The upper arm of an industrial robot has a hole in the middle of each of its two hubs. Behind each hole lies a reducer's oil. Design one closure for both.

- Holes: 25 H7 through the iron wall, 24 mm deep at the shoulder and 16 mm at the elbow, with a flat face round them, left as cast.
- The nearest screw seats begin 50 mm from the hole's centre and must stay free for a socket key.
- It carries no load beyond slight oil pressure, but must not work loose as the arm warms by about 40 °C and cools again.
- Dust and hosed water reach the outside, which is in full view.
- 600 are needed a year, two to a robot.

One shape can serve both hubs if it suits the shallower hole, so the spigot is 14 mm long against the elbow's 16. It is 25.06 mm across, 0.06 tight, and holds by the press alone, with no screws through an oil room. The last millimetre tapers to 23 mm to start it straight.

I turn it from 6061 bar and paint it. Aluminium grows more than iron, so warming tightens the fit. Cooling by 40 °C loosens it by about 0.01 mm and leaves most of the grip.

The head is 62 mm across and 20 high. It stops the spigot at the right depth and stays 19 mm clear of the nearest screw seats. Its outer edge has a 4 mm radius.

The model, in CadQuery:

```python
"""Hub cap."""

import cadquery as cq

CAP_D, CAP_SPIGOT, CAP_TIGHT = 62, 25, 0.06

CAP_PROFILE = [
    (0, -14),
    (CAP_SPIGOT / 2 - 1, -14),
    ((CAP_SPIGOT + CAP_TIGHT) / 2, -13),
    ((CAP_SPIGOT + CAP_TIGHT) / 2, 0),
    (CAP_D / 2, 0),
    (CAP_D / 2, 20),
    (0, 20),
]

result = (
    cq.Workplane("XZ")
    .polyline(CAP_PROFILE)
    .close()
    .revolve(360, (0, 0, 0), (0, 1, 0))
    .faces(">Z")
    .edges()
    .fillet(4)
)
```
